This is the upper of two heated rollers that press rounded pleats into starched cloth up to 0.5 mm thick and 130 mm wide. Pleats are to be 5 to 7 mm apart and at least 2.5 mm deep. The mating roller lies on a parallel axis 30 mm below, will take whatever flute section you choose, and must drive this one at equal speed.

Datum: the thrust face of the left-hand support.
- Left: a fixed stud, 18.8 mm in diameter and 11 mm long.
- Right: an iron lug with a 24 mm bore, from about 156 to 166 mm.
- A loose steel rod, 17 mm in diameter and at up to 450 °C, slides in from the right as far as the stud.

The rollers are pressed together with up to 136 N, run at about 150 °C and get no oil. We build 3,000 machines a year, with one of these in each.

Heat has to pass quickly from the rod to the cloth, and the bearings run dry on iron, so the roller is brass. It is sawn from drawn fluted tube, turned and polished; drawing makes the flutes without any cutting.

Sixteen flutes at 30 mm centres give a 5.9 mm pitch. Tips on 33 mm and roots on 26.9 mm make them 3.05 mm deep. Ridges of 1 mm radius and grooves of about 1.7 mm spare the cloth, and the flanks between them are straight. The flutes are 150 mm long, chamfered at both ends.

The 26 mm collar and 23.7 mm journal lie below the roots, so turning clears the flutes away. The journal has 0.3 mm of play and the 19 mm socket 0.2 mm. The collar stops more than 1 mm short of the lug, which covers about 0.4 mm of growth in length. The 18 mm bore takes the rod loosely.

The model, in CadQuery:

```python
"""Upper roller. Z runs to the right along its axis from the middle of the flutes; the left-hand thrust face lies at Z = -75.3."""

import math

import cadquery as cq

FLUTES, FLUTED, TIP_D, ROOT_D, FLUTE_CHAMFER = 16, 150, 33, 26.9, 1.5
RIDGE_R, FLANK_SLOPE = 1, 15  # cloth up to 0.6 mm thick passes without wedging between the flanks
RIGHT_FACE = 80
COLLAR_D = 26
COLLAR_END = RIGHT_FACE - 1
UPPER_END = 89
BORE_D, SOCKET_D, SOCKET_DEPTH, LEAD_IN = 18, 19, 12, 0.5  # room for heating rod and stud
JOURNAL_D = 23.7


def turned(p, angle):
    c, s = math.cos(math.radians(angle)), math.sin(math.radians(angle))
    return p.x * c - p.y * s, p.x * s + p.y * c


def flute_section(workplane):
    """Round ridges and round grooves, with straight flanks between them; a ridge lies on X."""
    x = cq.Vector(1, 0, 0)
    ridge = x * (TIP_D / 2 - RIDGE_R)
    way = cq.Vector(*turned(x, 180 / FLUTES))
    out = cq.Vector(*turned(x, 90 - FLANK_SLOPE))
    tip, root, high = x * (TIP_D / 2), way * (ROOT_D / 2), ridge + out * RIDGE_R
    groove_r = (root - high).dot(out) / (1 - way.dot(out))
    low = root + (way - out) * groove_r
    high_back, low_back = cq.Vector(high.x, -high.y), cq.Vector(low.x, -low.y)

    section = workplane.moveTo(low_back.x, low_back.y)
    for k in range(FLUTES):
        angle = k * 360 / FLUTES
        section = (
            section.lineTo(*turned(high_back, angle))
            .threePointArc(turned(tip, angle), turned(high, angle))
            .lineTo(*turned(low, angle))
            .threePointArc(turned(root, angle), turned(low_back, angle + 360 / FLUTES))
        )
    return section.close()


def roller_turning(end):
    body = (
        cq.Workplane("XY")
        .circle(TIP_D / 2 + 0.5)
        .extrude(FLUTED / 2, both=True)
        .edges("%CIRCLE")
        .chamfer(FLUTE_CHAMFER + 0.5)
    )
    for d, length in ((COLLAR_D, COLLAR_END), (JOURNAL_D, end)):
        body = body.union(cq.Workplane("XY").circle(d / 2).extrude(length))
    return (
        body.faces(">Z").edges().chamfer(LEAD_IN)
        .faces("<Z").workplane().cboreHole(BORE_D, SOCKET_D, SOCKET_DEPTH)
        .faces("<Z").edges(cq.selectors.RadiusNthSelector(0)).chamfer(LEAD_IN)
    )


roller = (
    flute_section(cq.Workplane("XY", origin=(0, 0, -FLUTED / 2)))
    .extrude(FLUTED / 2 + UPPER_END)
    .intersect(roller_turning(UPPER_END))
)

result = roller
```
